Hot gas valves stand on top of each reactor, and service staff must reach them often. I need the left half of a removable hood around them; a right half meets it on the middle plane.

Datum: the ledge of the reactor's lid, with the reactor axis as origin and x away from the hub. The hood stands on this ledge, which runs from 184 to 194 mm radius; a round boss fills the space inside. Valves and unions reach up to 183 mm. Their gas lines rise through a sheet-metal duct, 128 mm wide, that spans x = -35 to 169 and ends 313 mm above the ledge. The lines stay in place when the hood comes off. The hood must close around the duct so that extraction draws from inside. Two upright pull handles, 152 mm between their feet, and a latch keeper will be welded to flat areas of the wall. The lid runs at about 150 °C. 48 a year.

The gas lines leave through the top, so a one-piece hood could never be lifted off. This half stops 0.5 mm short of the middle plane.

Flat areas are wanted for handles and latch, and a press brake makes flats. The full hood is therefore ten-sided, 400 mm over its corners, and this half has five bends of 36°. Its facets are 124 mm wide. Inside, 4.7 mm remains between facet and boss, so the middle 76 mm of each full facet stands on the ledge. The corners overhang the ledge's rim by 6 mm and leave gaps there of up to 4 mm, through which the extraction draws in air.

The wall is 318 mm high, which brings the top 5 mm above the duct's lower end. The top's cut-out leaves 1 mm around the duct, enough to lift the half away but a small leak for the extraction.

The top is folded over from one facet, with reliefs at both ends of the bend. Its seam with the other facets is welded and dressed. One sheet of 1.52 mm DC01 makes the whole half, which is powder coated after welding.

CAD program (build123d, mm):

```python
"""Shroud left."""

from itertools import pairwise
from math import acos, cos, dist, pi, radians, sin, tan
from build123d import *

SHEET = 1.52
CORNER_GAP = 0.4
DECK_Z = 940
DUCT_X = (733, 937)
DUCT_HALF = 64
REACTOR_X = 768
SHROUD_R = 200
SHROUD_TOP = 1460
SPACER_T = 31.75
BODY_H = 155
BARRIER_T = 3
LID_FLANGE = 12
BODY_Z = DECK_Z + SPACER_T
LID_Z = BODY_H + BARRIER_T
SHROUD_Z = BODY_Z + LID_Z + LID_FLANGE
SHROUD_FACE = SHROUD_R * cos(pi / 10)
Z = Vector(0, 0, 1)
CUT = Mode.SUBTRACT


def turn(point, angle):
    c, s = cos(radians(angle)), sin(radians(angle))
    return point[0] * c - point[1] * s, point[0] * s + point[1] * c


def circle_of(d, count, start=0):
    return [turn((d / 2, 0), start + 360 * k / count) for k in range(count)]


def rounded(points, r):
    return [(p[0], p[1], r) for p in points]


def handed(points, side):
    """The outline itself (side 1), or its mirror image with the same sense of turning."""
    return [(p[0], side * p[1], *p[2:]) for p in points][::side]


def inset(points, by, closed=True):
    """The polyline that runs parallel on the left."""
    p = [Vector(q[0], q[1]) for q in points]
    lefts = [Z.cross((b - a).normalized()) for a, b in pairwise(p + p[:1] if closed else p)]
    pairs = pairwise(lefts[-1:] + lefts if closed else lefts[:1] + lefts + lefts[-1:])
    return [tuple(q + (a + b) * (by / (1 + a.dot(b))))[:2] for q, (a, b) in zip(p, pairs)]


def bent_path(points, radii, closed=False):
    """Straights and tangent arcs through corner points; a negative radius is a chamfer of that size."""
    corners = []
    for k, (p, r) in enumerate(zip(points, radii)):
        if not r:
            corners.append((p, None, p))
            continue
        a, b = (points[k - 1] - p).normalized(), (points[(k + 1) % len(points)] - p).normalized()
        half = acos(a.dot(b)) / 2
        if r < 0:
            corners += [(q, None, q) for q in (p - a * r, p - b * r)]
        else:
            corners.append((p + a * (r / tan(half)), p + (a + b).normalized() * (r / sin(half) - r), p + b * (r / tan(half))))
    edges = []
    for this, following in pairwise(corners + corners[:1] if closed else corners):
        if this[1] is not None:
            edges.append(Edge.make_three_point_arc(*this))
        if (following[0] - this[2]).length > 1e-6:
            edges.append(Edge.make_line(this[2], following[0]))
    return Wire(edges)


def outline(points):
    """A closed wire through (u, v) or (u, v, corner radius)."""
    return bent_path([Vector(p[0], p[1]) for p in points], [p[2] if len(p) > 2 else 0 for p in points], closed=True)


def across(axis, at, frame):
    plane = {"x": Plane.YZ.offset(at), "y": Plane.XZ.offset(-at), "z": Plane.XY.offset(at)}[axis]
    plane = Plane(frame * plane.location)
    return plane, -plane.z_dir if axis == "y" else plane.z_dir


def prism(points, start, end, axis="z", mode=Mode.ADD, frame=Location()):
    plane, way = across(axis, start, frame)
    with BuildSketch(plane) as sketch:
        add(Face(outline(points)))
    extrude(sketch.sketch, end - start, dir=way, mode=mode)


def block(x0, x1, y0, y1, z0, z1, mode=Mode.ADD, r=0, frame=Location()):
    prism(rounded([(x0, y0), (x1, y0), (x1, y1), (x0, y1)], r), z0, z1, "z", mode, frame)


def rod(d, start, end, at=((0, 0),), axis="z", mode=Mode.ADD, frame=Location()):
    plane, way = across(axis, start, frame)
    with BuildSketch(plane) as sketch:
        with Locations(*at):
            Circle(d / 2)
    extrude(sketch.sketch, end - start, dir=way, mode=mode)


def drill(d, start, end, at=((0, 0),), axis="z", frame=Location()):
    rod(d, start, end, at, axis, CUT, frame)


def folded(points, start, end, axis="z", t=SHEET, frame=Location()):
    """A strip of sheet on the left of a polyline, bent at an inside radius of one thickness."""
    p = [Vector(*q) for q in points]
    left = [(b - a).cross(c - b).Z > 0 for a, b, c in zip(p, p[1:], p[2:])]
    near = [(*q, r) for q, r in zip(points, [0, *(2 * t if k else t for k in left), 0])]
    far = [(*q, r) for q, r in zip(inset(points, t, closed=False), [0, *(t if k else 2 * t for k in left), 0])]
    prism(near + far[::-1], start, end, axis, frame=frame)


def facing(point, way, x_dir=None):
    """The place whose z points that way."""
    return Plane(point, x_dir=x_dir, z_dir=way).location


def shroud_half(side):
    """The top is folded over from one facet, and its seam with the others is welded and dressed."""
    high, relief, corners = SHROUD_TOP - SHROUD_Z, 3 * SHEET, circle_of(2 * SHROUD_R, 10, 18)[:5]
    line, (a, b) = handed([(SHROUD_FACE, 0.5), *corners, (-SHROUD_FACE, 0.5)], side), handed(corners[1:3], side)
    edge = facing(a, Z, Vector(b) - Vector(a))
    folded(line, 0, high - SHEET - CORNER_GAP)
    prism([line[0], *rounded(line[1:-1], 2 * SHEET), line[-1]], high - SHEET, high)
    drill(2 * relief, high - relief, high, (a, b))  # bend reliefs
    block(0, dist(a, b), -1, relief, high - relief, high, CUT, frame=edge)
    folded([(relief, high), (0, high), (0, high - relief)], relief, dist(a, b) - relief, "x", frame=edge)
    block(DUCT_X[0] - 1 - REACTOR_X, DUCT_X[1] + 1 - REACTOR_X, -DUCT_HALF - 1, DUCT_HALF + 1, high - SHEET, high, CUT, r=2)


with BuildPart() as part:
    shroud_half(1)

result = part.part
```
